- Job: the outer wall of an above-elbow prosthesis. It joins the liner on the wearer's limb to the arm below.
- Datum: the elbow axis; heights up the arm, distances forward.
- Below: an aluminium collar, 63.6 mm across, axis 22 mm behind the datum, from 47.8 to 60.2 mm high.
- Inside: a liner 82 × 85 mm at the brim, which lies 290 to 297 mm high at the back and on the body side, rises to 316 mm on the outer side and dips to 230 mm in front, 74 × 65 mm at 147 mm, closed at 104 mm. Its end must not rock. Each liner follows one wearer's limb.
- The liner has a 16 mm hole on the body side at 122 mm height, through which a sock draws the limb in.
- On its outside the liner carries two amplifiers, in front and at the back at 165 mm height, each 37 × 16 mm and 4 mm high, with a plug below it at 137 mm. Their leads lie coiled between liner and collar.
- Two harness studs with 6 mm shanks: outer side at 293 mm, body side at 270 mm.
- A cover plate, 32 × 18 × 3 mm, at the back at 109 mm, on two screws 23 mm apart.
- Load: 68 N m of bending. Sweat and daily wear.
- 100 a year.

No two limbs are alike, so a mould would serve once. I sinter each socket from PA12 powder, straight from the wearer's shape.

The wall is 4 mm. Just above the collar the section is about 34 mm in mean radius, so 68 N m gives 68,000 / (π × 34² × 4) = about 5 MPa. The collar is bonded into a 63.8 mm bore, which leaves 0.1 mm all round for glue.

The liner fits closely at the brim, but lower down there is a gap. Four ribs, 12 mm wide and from 114 to 140 mm high, bed its closed end. They lie about 160 mm below the brim, so 68 N m becomes 425 N at either end of that lever.

Sintered parts of this size stray by about 0.3 mm. The collar has only its 0.1 mm of room and the liner 0.15 mm at the brim, so either could jam. Before assembly the bore and the inside of the brim are therefore sanded until both parts slide in. Ribs that reached right up to the liner could jam it too, or let its end rock. So the ribs, and the boss round the 16 mm hole, stop 1 mm short of it: if both parts stray, 1 − 0.3 − 0.3 = 0.4 mm is still left for putty. The liner's end is bedded on the ribs and the boss in epoxy putty, with wax on the liner so that it comes out again. The studs' screws, which pass through the liner, hold it at its height while the putty sets.

A boss, with putty between it and the liner, carries the 16 mm hole through the gap to the outside, so the sock cannot snag between the walls. The studs sit in 6.3 mm holes with flat seats. The cover lies on a flat over a 15 × 11 mm window. It stands 3 mm proud of the wall, and its two screws alone keep it in place.

The brim stands 0.3 mm above the liner's, against the wearer's skin, where a sharp edge would cut in. Its outer edge is rounded to 1.5 mm. In front, where the wall flares, that edge is a corner of only about 45°: 2 mm would take 2 / tan 22.5° = 4.8 mm, nearly the whole width of the brim there, and 1.5 mm takes 3.6 mm. The inner edge is drawn sharp, because sanding may take 0.3 + 0.3 − 0.15 = 0.45 mm off the wall, and most of a drawn rounding with it. Once the liner slides in, and before anyone wears the socket, the inner edge is rounded to 0.5 mm by hand.

The model, in CadQuery:

```python
"""Outer socket. Origin on the elbow axis: X forward, Y up the arm, Z toward the wearer's body."""

import math
import cadquery as cq


def polar(radius, angle, centre=(0, 0)):
    return centre[0] + radius * math.cos(math.radians(angle)), centre[1] + radius * math.sin(math.radians(angle))


TURNTABLE_X = -22
HOUSING_TOP = 36.2
OUTER_SOCKET = ((46, 35, -57, 13, 2, 2, -22), (62, 36, -58.5, 14, 2, 2, -22), (98, 38.5, -62.5, 16, 2, 2, -23), (136, 41, -67, 17.5, 2, 2, -24),
                (175, 43, -70, 19.5, 2.1, 2, -25), (198, 43.5, -70, 18, 2.2, 2.1, -25), (214, 44, -69.5, 16, 2.3, 2.1, -25), (230, 44.5, -68.5, 25, 2.4, 2.1, -24),
                (250, 45, -67, 29, 2.4, 2.1, -22), (285, 45, -64.5, 29, 2.4, 2.1, -21), (322, 45, -64.5, 29, 2.4, 2.1, -21))
INNER_SOCKET = ((104, 5, -30, -20, 2, 2, -25), (106, 14, -39, -11, 2, 2, -25), (113, 24.5, -48.5, -1.5, 2, 2, -25), (128, 33.5, -55.8, 5, 2.1, 2.1, -25),
                (147, 37, -58.3, 6.9, 2.2, 2.2, -25), (183, 38.7, -59.2, 7.5, 2.3, 2.2, -25), (200, 39.2, -60, 9.2, 2.3, 2.15, -25), (214, 39.7, -60.3, 11.5, 2.3, 2.1, -25),
                (230, 40.3, -60.3, 19, 2.4, 2.1, -24), (250, 40.8, -60.3, 24.7, 2.4, 2.1, -22), (285, 40.85, -60.35, 24.85, 2.4, 2.1, -21), (322, 40.85, -60.35, 24.85, 2.4, 2.1, -21))
SOCKET_WALL = 4
SOCKET_FOOT = 47.8
BRIM = {-50: ((45, 234), (24, 229), (16, 229), (13, 244), (12, 268), (6, 294), (-6, 312), (-22, 317), (-42, 313), (-59, 299), (-85, 268)),
        50: ((45, 231), (25, 227), (17, 227), (14, 238), (12, 256), (6, 275), (-7, 290), (-24, 296), (-44, 295), (-61, 286), (-85, 264))}
BRIM_EDGE = 1.5  # rounds the outer edge; the inner one is rounded by hand, after sanding
STUDS = ((-19, 293, -1), (-21, 270, 1))
STUD_Z = 44.8
STUD_HEAD = 10
LINER_AXIS, RIB_Y, RIB_WIDTH, RIB_ANGLES = -25, (114, 140), 12, (45, 135)
PUTTY = 1  # room between the liner and its bed
PULL_IN, PULL_IN_D, PULL_IN_DROP = (122, 29), 16, 25  # on the inner side: the air leaves here, and the sock that draws the limb in
HATCH_AT, HATCH_TILT, HATCH, HATCH_PITCH = (-63.8, 109), 6.5, (32, 18, 3), 23
COLLAR_R = 31.8
COLLAR_TOP = 24
TAPPING_PILOT = 1.7


def section(y, z0, z1, x0, x1, n_top, n_bottom, mid):
    """The outline across Y at y: z0 to z1 wide at height mid, x0 to x1 high. n: 2 is an ellipse, 6 nearly square."""
    z, half, edges = (z0 + z1) / 2, (z1 - z0) / 2, []
    for high, power in ((x1 - mid, n_top), (x0 - mid, n_bottom)):
        turns = [k * math.pi / 400 for k in range(401)]
        rise = [abs(math.sin(t)) ** (2 / power) if 0 < k < 400 else 0 for k, t in enumerate(turns)]
        fine = [cq.Vector(mid + high * r, y, z + half * math.copysign(abs(math.cos(t)) ** (2 / power), math.cos(t))) for t, r in zip(turns, rise)]
        run = [0]
        for a, b in zip(fine, fine[1:]):
            run.append(run[-1] + (b - a).Length)
        points = [fine[0]]
        for k in range(1, 12):
            s = run[-1] * k / 12
            i = sum(r <= s for r in run) - 1
            points.append(fine[i] + (fine[i + 1] - fine[i]) * ((s - run[i]) / (run[i + 1] - run[i])))
        points.append(fine[-1])
        ways = [cq.Vector(way * high, 0, 0).normalized() * (run[-1] / 12) for way in (1, -1)]
        edges.append(cq.Edge.makeSpline(points, tangents=ways, parameters=list(range(13)), scale=False))
    return cq.Wire.assembleEdges(edges)


def even(rows, count=22):
    """Rows at even steps, on curves that pass through the given ones and never overshoot them."""
    steps = [math.hypot(b[0] - a[0], max(abs(v - u) for u, v in zip(a[1:5], b[1:5]))) for a, b in zip(rows, rows[1:])]
    rates = [[(v - u) / h for u, v in zip(a, b)] for a, b, h in zip(rows, rows[1:], steps)]
    slopes = [rates[0], *([2 * p * q / (p + q) if p * q > 0 else 0 for p, q in zip(a, b)] for a, b in zip(rates, rates[1:])), rates[-1]]
    out = []
    for i in range(count):
        s, k = i * sum(steps) / (count - 1), 0
        while k < len(steps) - 1 and s > steps[k]:
            s, k = s - steps[k], k + 1
        t, h = s / steps[k], steps[k]
        out.append([(1 + 2 * t) * (1 - t) ** 2 * a + t * (1 - t) ** 2 * h * p + t * t * (3 - 2 * t) * b + t * t * (t - 1) * h * q
                    for a, b, p, q in zip(rows[k], rows[k + 1], slopes[k], slopes[k + 1])])
    return out


def inset(rows, wall):
    """The rows of the room inside a wall; where the outline is steep, they move along as well as in."""
    out = []
    for k, row in enumerate(rows):
        a, b = rows[max(k - 1, 0)], rows[min(k + 1, len(rows) - 1)]
        slopes = [(b[i] - a[i]) / (b[0] - a[0]) * way for i, way in ((1, -1), (2, 1), (3, -1), (4, 1))]
        along = wall * slopes[2] / math.hypot(1, slopes[2])
        sizes = [row[i] + way * (wall * math.hypot(1, s) - along * s) for (i, way), s in zip(((1, 1), (2, -1), (3, 1), (4, -1)), slopes)]
        out.append((row[0] + along, *sizes, *row[5:]))
    return out


def body(rows, wall=0, count=22):
    """A smooth solid through rows (place, half width, low, high, n above, n below, widest line), symmetric about z = 0.
    It runs along Y and is high along X. With wall: the room inside it."""
    rows = [(r[0], -r[1], *r[1:]) for r in rows]
    wires = [section(*r) for r in even(inset(rows, wall) if wall else rows, count)]
    return cq.Workplane(obj=cq.Solid.makeLoft(wires))


def slab(y0, y1):
    return cq.Workplane("XY", origin=(0, y0, 0)).box(600, y1 - y0, 140, centered=(True, False, True))


def brim():
    """All that lies above the brim."""
    wires = []
    for z, line in BRIM.items():
        points = [cq.Vector(*p, z) for p in line]
        above = cq.Wire.makePolygon([points[-1], cq.Vector(line[-1][0], 340, z), cq.Vector(line[0][0], 340, z), points[0]])
        wires.append(cq.Wire.assembleEdges([cq.Edge.makeSpline(points, parameters=list(range(len(points)))), *above.Edges()]))
    return cq.Workplane(obj=cq.Solid.makeLoft(wires, True))


def on_socket(at, angle):
    """A place on the socket's wall, with Z outward and X down the arm."""
    return cq.Plane(origin=(*at, 0), xDir=(*polar(1, angle + (90 if angle > 90 else -90)), 0), normal=(*polar(1, angle), 0))


HATCH_PLACE = on_socket(HATCH_AT, 180 + HATCH_TILT)
STUD_SHANK = 6
PULL_IN_PLACE = cq.Plane(cq.Location((LINER_AXIS, *PULL_IN), (1, 0, 0), PULL_IN_DROP))


def panel(length, width, radius, z0, z1):
    """A plate with rounded corners on the hatch's place."""
    sketch = cq.Sketch().rect(length, width).vertices().fillet(radius)
    return cq.Workplane(HATCH_PLACE).workplane(offset=z0).placeSketch(sketch).extrude(z1 - z0)


def liner_bed():
    """The ribs, and the boss round the pull-in hole, short of the liner by the putty's room."""
    ribs = cq.Sketch()
    for angle in RIB_ANGLES:
        ribs = ribs.rect(100, RIB_WIDTH, angle=angle)
    boss = cq.Workplane(PULL_IN_PLACE).workplane(offset=-5).circle(PULL_IN_D / 2 + 3).extrude(25)
    return (
        cq.Workplane("XZ", origin=(LINER_AXIS, RIB_Y[1], 0))
        .placeSketch(ribs.clean())
        .extrude(RIB_Y[1] - RIB_Y[0])
        .union(boss)
        .cut(body(INNER_SOCKET, -PUTTY, 34))  # a negative wall lies outside the liner
    )


socket = body(OUTER_SOCKET, 0, 30).cut(brim())
socket = socket.faces(">Y").edges().fillet(BRIM_EDGE)

room = body(OUTER_SOCKET, SOCKET_WALL, 30).intersect(slab(HOUSING_TOP + COLLAR_TOP, 400))
socket = socket.cut(room.cut(liner_bed()))
socket = socket.cut(cq.Workplane(PULL_IN_PLACE).workplane(offset=-5).circle(PULL_IN_D / 2).extrude(30))

# glue seat of the collar
socket = socket.cut(cq.Workplane("XZ", origin=(TURNTABLE_X, 40, 0)).circle(COLLAR_R + 0.1).extrude(-COLLAR_TOP))
socket = socket.cut(slab(0, SOCKET_FOOT))

# hatch
socket = (
    socket.union(panel(*HATCH[:2], 3, -5, 0))
    .cut(panel(HATCH[0] + 0.6, HATCH[1] + 0.6, 3, 0, 3))
    .cut(panel(15, 11, 2, -8, 1))
    .cut(
        cq.Workplane(HATCH_PLACE)
        .workplane(offset=1)
        .pushPoints([(-HATCH_PITCH / 2, 0), (HATCH_PITCH / 2, 0)])
        .circle(TAPPING_PILOT / 2)
        .extrude(-8)
    )
)

# studs
for x, y, side in STUDS:
    seat = cq.Workplane("XY", origin=(x, y, side * STUD_Z))
    socket = socket.cut(seat.circle((STUD_HEAD + 0.5) / 2).extrude(side * 2))
    socket = socket.cut(seat.circle((STUD_SHANK + 0.3) / 2).extrude(-side * 6))

result = socket
```
